Joins a robot vacuum's swivelling front wheel carrier to the chassis. Heights are from the floor.

- Carrier: plastic boss, 8 mm across, with a 3.94 mm bore from height 18.4 to its face at 24.8. No turning or pulling out here.
- Chassis: plastic post with a 4.2 mm bore from 26.1 to 36. The stem turns freely in it.
- A standard E-clip, DIN 6799 size 3.2 and 0.6 mm thick, sits above the post.
- The wheel touches the floor 9 mm behind the stem's axis. Worst load there: 28 N upward with 14 N sideways.
- Damp floors now and then; no oiling.
- 60,000 a year.

The bending moment where the stem enters the chassis is at most 28 x 9 + 14 x 26.1 = 617 N mm. On a 4 mm diameter that gives 617/6.28 = 98 MPa, which low-carbon steel carries easily.

A collar 7 mm across and 1.2 mm thick lies between carrier and post. It passes the upward load to the post and stops the carrier from creeping up the stem. Below it the stem needs a knurl to hold in the plastic bore. Above, it runs with 0.2 mm of clearance over almost 10 mm.

A smooth 4 mm stem is only 0.06 mm over the bore, and plastic loses such a grip as it creeps. So the stem has a straight knurl, rolled up to 4.15 mm across its crests, whose ridges bite 0.1 mm deep into the bore and keep the stem from turning. Straight ridges alone hold poorly against a pull. The knurl is therefore split into two bands, from height 19.5 to 21.5 and from 22.5 to 24.5: the plastic creeps into the plain gap between them, behind the ends of the lower ridges, and keeps the stem from pulling out.

The clip's groove is 3.2 mm across and 0.65 mm wide and starts 0.15 mm above the post, so the swivel never binds. Cold heading upsets the collar from 4 mm wire; the groove and the knurl are rolled. Zinc protects it.

The model, in build123d:

```python
"""Caster stem."""

from build123d import *

DRAFT = 0.6
STEM_D = 4
STEM_SEAT = 26
STEM_TOP = 36


def outline(points):
    """A polygon; a third number rounds that corner."""
    with BuildSketch() as sketch:
        Polygon(*[p[:2] for p in points], align=None)
        for x, y, radius in (p for p in points if len(p) == 3):
            fillet(sketch.vertices().sort_by_distance((x, y, 0))[0], radius)
    return sketch.sketch


def disc(at, r):
    with BuildSketch() as sketch:
        with Locations(tuple(at)):
            Circle(r)
    return sketch.sketch


def prism(shape, z0, z1, lean=DRAFT, on=Plane.XY):
    """The outline at z0, its sides leaning in toward z1."""
    plane = on.offset(z0)
    with BuildPart() as body:
        with BuildSketch(plane):
            add(shape)
        extrude(amount=z1 - z0)
        if lean:
            sides = [f for f in body.faces() if abs(f.normal_at().dot(plane.z_dir)) < 0.5]
            draft(sides, plane, lean if z1 > z0 else -lean)
    return body.part


def slab(shape, z0, z1, on=Plane.XY):
    return prism(shape, z0, z1, 0, on)


def turned(profile, at=(0, 0), seam=0):
    """A profile of radii and heights, revolved about an upright axis."""
    with BuildPart() as body:
        with BuildSketch(Plane.XZ.rotated((0, 0, seam))):
            add(outline(profile))
        revolve(axis=Axis.Z)
    return Pos(*at) * body.part


STEM_PROFILE = [(0, 18.7), (1.7, 18.7), (STEM_D / 2, 19.2), (STEM_D / 2, STEM_SEAT - 1.2), (3.5, STEM_SEAT - 1.2), (3.5, STEM_SEAT), (STEM_D / 2, STEM_SEAT), (STEM_D / 2, STEM_TOP + 2.2),
                (1.7, STEM_TOP + 2.6), (0, STEM_TOP + 2.6)]
CLIP_GROOVE = (3.2, STEM_TOP + 0.15, STEM_TOP + 0.8)  # for an E-clip to DIN 6799
KNURL_D, KNURL_RIDGES, KNURL_VEE = 4.15, 32, 0.25  # diameter across the crests, and flank of the 90 degree grooves
KNURL_BANDS = [(19.5, 21.5), (22.5, 24.5)]  # the carrier's plastic closes in between them


def knurl_grooves():
    """What the rolls press in; the metal from here raises the ridges."""
    with BuildSketch() as sketch:
        with PolarLocations(KNURL_D / 2, KNURL_RIDGES):
            Rectangle(KNURL_VEE, KNURL_VEE, rotation=45)
    return sketch.sketch


d, low, high = CLIP_GROOVE
with BuildPart() as stem:
    add(turned(STEM_PROFILE))
    add(slab(disc((0, 0), 4) - disc((0, 0), d / 2), low, high), mode=Mode.SUBTRACT)
    add([slab(disc((0, 0), KNURL_D / 2), *band) for band in KNURL_BANDS])
    add([slab(knurl_grooves(), *band) for band in KNURL_BANDS], mode=Mode.SUBTRACT)

result = stem.part
```
